- Quarter-turn catch, worked by wet fingers from below, that holds a pool cleaner's base plate to its chassis.
- Datum: axis and lower end of a fixed post on the plate; forward is toward the chassis wall.
- Post: 8 mm across, 4 mm long below the pocket's roof. A 12 mm washer is screwed to its end.
- Wave spring on the post under the roof: 16 mm across, 0.5 mm high at work, 25 N.
- Stop peg on the plate: 5 mm across, 10.5 mm to one side and 10.5 mm back. It must stop the catch at both ends of its turn.
- Chassis wall: from 16.2 to 20 mm forward, with a window 32 mm wide and 5 mm high whose sill is level with the datum.
- Room: 24 mm forward and to each side, 17 mm back, 8 mm down.
- Load: 85 N on the sill when the cleaner is lifted full of water. 20,000 a year.

Turned by hand at every emptying, the catch rubs on the post, the washer and the sill, so it is moulded in acetal, which slides well when wet.

It is a 3.5 mm plate, which with the spring fills the 4 mm on the post. Its 16 mm width puts each flank 8 mm from the axis, so the peg stops the same flank both times: near the tail when shut, near the tongue when open. The tongue reaches 21 mm forward and crosses the sill; the tail is 15 mm long and clears the pocket's back.

The pocket's roof backs the tongue almost up to the wall. The 85 N therefore bends it on a lever of under 4 mm: 85 x 3.8/32.7 mm³ = 10 MPa.

The lowest 0.8 mm of the edge slopes at 60° from upright, so the tongue rides up onto the sill against the spring. Two ridges, 6 mm deep, give the fingers a grip and stay inside the pocket.

The part in build123d (millimetres):

```python
"""Latch. A quarter-turn button; its tongue lies on the sill of a window in the chassis."""

from build123d import *

FINE = 0.6  # degrees of draft on the plate's edge, above its slope
LATCH_Z = (19, 22.5)
LATCH_POST = 8
LATCH_HALF = 8
LATCH_RAMP = 0.8


def up(z, x=0, y=0):
    return Plane((x, y, z))


def down(z, x=0, y=0):
    return Plane((x, y, z), x_dir=(1, 0, 0), z_dir=(0, 0, -1))


def oblong(length, width, r=0):
    face = Face.make_rect(length, width)
    return face.fillet_2d(r, face.vertices()) if r else face


def drafted(face, length, at, draft=FINE):
    """A face of the XY plane, stood on the plane at and drawn up with draft."""
    solid = Solid.extrude(face, (0, 0, length))
    return at * (solid.draft([f for f in solid.faces() if abs(f.normal_at().Z) < 0.1], Plane.XY, draft) if draft else solid)


thick = LATCH_Z[1] - LATCH_Z[0]
with BuildPart() as latch:
    plan = oblong(2 * LATCH_HALF, 36, 4)
    add(drafted(plan, thick - LATCH_RAMP, up(LATCH_RAMP, 0, 3)))
    add(drafted(plan, LATCH_RAMP, down(LATCH_RAMP, 0, 3), 60))  # rides up onto the sill
    Cylinder(LATCH_POST / 2 + 0.15, 2 * thick, mode=Mode.SUBTRACT)
    add([drafted(oblong(3, 6, 1), 6, down(0, 0, y), 1) for y in (-10.5, 10.5)])  # finger grips

result = latch.part
```
